Needed: 400 hubs a year for the driven wheels of an indoor transport vehicle. Each bolts to a gearbox's output disc, 50 mm across, with six M5 threads on a 36 mm circle; behind the disc's face the 64 mm gearbox body starts at 12 mm, and screw heads on its carrier at 25 mm. The hub carries a polyurethane tread, 8 mm thick, about 43 mm wide and 140 mm across outside, whose middle should lie 2 mm outboard of the disc's face. A flat cover disc, 90 × 2 mm with six M3 screws on a 74 mm circle, closes the outside, and nothing may stand more than 30 mm outboard of the disc. The wheel bears 1.2 kN and transmits 68 N·m at peak.

Everything here is round about one axis, so the hub is turned from 6061-T6 in two set-ups, then drilled and tapped. It is 124 mm across and 44 mm wide, which leaves the tread its 8 mm.

The inner side is bored to 108 mm, 18 mm deep. That lets the hub reach back over the gearbox body, so the tread's middle lies only 2 mm outboard of the disc's face, and leaves an 8 mm rim. A 50 mm recess, 2 mm deep, centres the hub on the disc.

The web under the six M5 screws is 8 mm thick. With 6 kN of clamping each and a friction of 0.15, they hold 6 × 6,000 × 0.15 × 0.018 = 97 N·m, above the 68 N·m peak. A 60 mm recess gives access to them. The cover disc lies flush in a 2 mm step, over six blind M3 threads.

CAD program (OpenSCAD, mm):

```openscad
// Wheel hub. z runs outward along the axle from the vehicle's middle; the face of the gearbox's output disc lies at z = 264.

$fn = 96;

eps = 0.01;
EASE = 0.4;  // lead-in on every turned edge

// M3 thread and M5 clearance
THREAD_D = 3;
PITCH = 0.5;
CORE = 2.5;
CLEAR = 5.5;

WHEEL = [140, 44];  // diameter, width
WHEEL_X = 244;
TYRE_T = 8;
HUB_CAP = [90, 2];  // diameter, thickness
CAP_SCREW_R = 37;
HUB_SCREW_R = 18;
OUTPUT = [50, 264];  // diameter, face z

HUB_D = WHEEL[0] - 2 * TYRE_T;
HUB_FACE = WHEEL_X + WHEEL[1];
HUB_WEB = OUTPUT[1] + 8;
seat = HUB_FACE - HUB_CAP[1];

function unit(v) = v / norm(v);

// A turned profile [r, z], anticlockwise, with its outer corners chamfered.
function eased(profile, size = EASE) =
    let (n = len(profile))
    [for (i = [0 : n - 1])
        let (
            b = profile[i],
            u = unit(profile[(i + n - 1) % n] - b),
            v = unit(profile[(i + 1) % n] - b)
        )
        each (cross(u, v) < 0 ? [b + size * u, b + size * v] : [b])];

module around(r, count, first = 0) {
    for (k = [0 : count - 1])
        rotate([0, 0, first + 360 * k / count])
            translate([r, 0, 0])
                children();
}

module hub_profile() {
    polygon(eased([
        [HUB_D / 2, WHEEL_X],
        [HUB_D / 2, HUB_FACE],
        // cap seat
        [HUB_CAP[0] / 2 + 0.2, HUB_FACE],
        [HUB_CAP[0] / 2 + 0.2, seat],
        // screw recess
        [30, seat],
        [30, HUB_WEB],
        // bore through the web
        [11, HUB_WEB],
        [11, OUTPUT[1]],
        // output disc's seat
        [OUTPUT[0] / 2, OUTPUT[1]],
        [OUTPUT[0] / 2, OUTPUT[1] - 2],
        // inner recess
        [HUB_D / 2 - 8, OUTPUT[1] - 2],
        [HUB_D / 2 - 8, WHEEL_X]
    ]));
}

// A blind thread, down from z = 0, is drilled two pitches further.
module tapped_hole(depth) {
    deep = depth + 2 * PITCH;
    rotate_extrude()
        polygon([
            [0, 1],
            [0, -deep - CORE / 2 * tan(31)],
            [CORE / 2, -deep],
            [CORE / 2, -depth],
            [THREAD_D / 2, -depth],
            [THREAD_D / 2, 1]
        ]);
}

module hub_holes() {
    translate([0, 0, OUTPUT[1] - eps])
        around(HUB_SCREW_R, 6)
            cylinder(d = CLEAR, h = HUB_WEB - OUTPUT[1] + 2 * eps);
    translate([0, 0, seat])
        around(CAP_SCREW_R, 6, 30)
            tapped_hole(7.5);
}

module hub() {
    difference() {
        rotate_extrude($fn = 240) hub_profile();
        hub_holes();
    }
}

hub();
```
